- Closes the lower end of a rack post and takes the post's levelling foot.
- The post is a square tube: 25 mm outside with 2 mm corner radii, 22 mm inside.
- The foot has an M10 × 1.5 stud that stands 40 mm above its collar. The collar's top is 20 mm above the floor.
- At mid-setting this part's underside is 35 mm above the floor. The foot must adjust 10 mm either way without losing thread engagement.
- A lock nut, 5 mm high, tightens against the underside.
- It carries up to 1,300 N when the rack, with 500 N on each of its four shelves, rocks onto two feet.
- The outside is wiped down and must be flush with the post.
- 800 a year.

The thread wants depth, but a thick plate would show below the post and take a heavy weld. So the depth goes inside the tube. A 4 mm flange matches the post's 25 mm outline and corner radii, and a boss brings the total to 12 mm.

With the foot fully out, the stud still reaches 15 mm above the underside, so all 12 mm stays engaged. That is 1.2 diameters, and 1,300 N loads the thread to only about 8 MPa in shear.

The boss is 21.4 mm in diameter. It enters the 22 mm bore with 0.3 mm a side, centres the plate for welding and keeps the thread away from the seam at the rim.

The part is 304 like the post, so the two weld and polish alike. A blank is laser cut from plate, then milled round the boss and tapped.

CAD program (FreeCAD, mm):

```python
"""Foot plate."""

import FreeCAD as App
import Part
from FreeCAD import Vector

TUBE = 25
TUBE_R = 2
PLATE_T = 4
BOSS_D, BOSS_H = 21.4, 12  # the plate's tapped boss stands in the tube
FOOT_M = 10

plate = Part.makeBox(TUBE, TUBE, PLATE_T, Vector(-TUBE / 2, -TUBE / 2, 0))
corners = [e for e in plate.Edges if e.BoundBox.ZLength > PLATE_T / 2]
plate = plate.makeFillet(TUBE_R, corners)
plate = plate.fuse(Part.makeCylinder(BOSS_D / 2, BOSS_H)).removeSplitter()
plate = plate.cut(Part.makeCylinder(FOOT_M / 2, BOSS_H + 2, Vector(0, 0, -1)))

result = plate
Part.show(result)
```
